At each end of a servo motor's magnet rotor, a plate closes off the magnets and gives metal that can be drilled away for balancing.
- Shaft: seat 20.02 mm across, straight-knurled, 6 mm of it free behind the last magnets. At the front the plate rests against a collar 24 across.
- Magnets: a ring from 34 to 40 mm across, with north and south poles side by side, 0.2 mm from the plate
- A glass band is wound over the magnets at 40 mm and on over 2 mm of the plate's rim.
- Correction: up to 5 g·mm at each end
- 6000 rpm, up to 150 °C
- One pattern for both ends, 3,000 a year

Steel here would bridge the north and south poles at the magnets' ends and waste flux, so the plate is aluminium, 6061-T6. It is a plain ring turned from bar and parted off.

Its 40 mm rim continues the magnets' surface, so the band runs onto it without a step. At 4 mm thick it gives the band its 2 mm, of which the chamfer beside the magnets takes 0.5, and leaves 2 mm bare.

The thickness also suits balancing. A hole 5 mm across is drilled 2 deep at full width; the drill's point goes 1.5 deeper and leaves 0.5 mm of plate. At 15 mm from the axis it takes out 49 mm³ × 0.0027 × 15 = 2.0 g·mm. Three such holes side by side, their centres 6 mm apart, take out 5.6 g·mm together, more than the 5 g·mm asked for, and they clear the 24 mm collar.

The 20 mm bore is a press fit. Hot aluminium would outgrow 0.02 mm of interference, but the knurl bites into the bore and keeps the plate from turning. All edges have 0.5 mm chamfers, which also guide it onto the seat.

The model, in build123d:

```python
"""Balance plate."""

from build123d import *

LEAD_IN = 0.5
CORE_SEAT_D = 20
MAGNET_D = 40
BALANCE_T = 4
UP = (Align.CENTER, Align.CENTER, Align.MIN)


def tube(outside, bore, length, edge=0):
    with BuildPart() as ring:
        Cylinder(outside / 2, length, align=UP)
        if edge:
            chamfer(ring.edges().filter_by(GeomType.CIRCLE), edge)
        Cylinder(bore / 2, length, align=UP, mode=Mode.SUBTRACT)
    return ring.part


with BuildPart() as plate:
    add(tube(MAGNET_D, CORE_SEAT_D, BALANCE_T))
    chamfer(plate.edges().filter_by(GeomType.CIRCLE), LEAD_IN)

result = plate.part
```
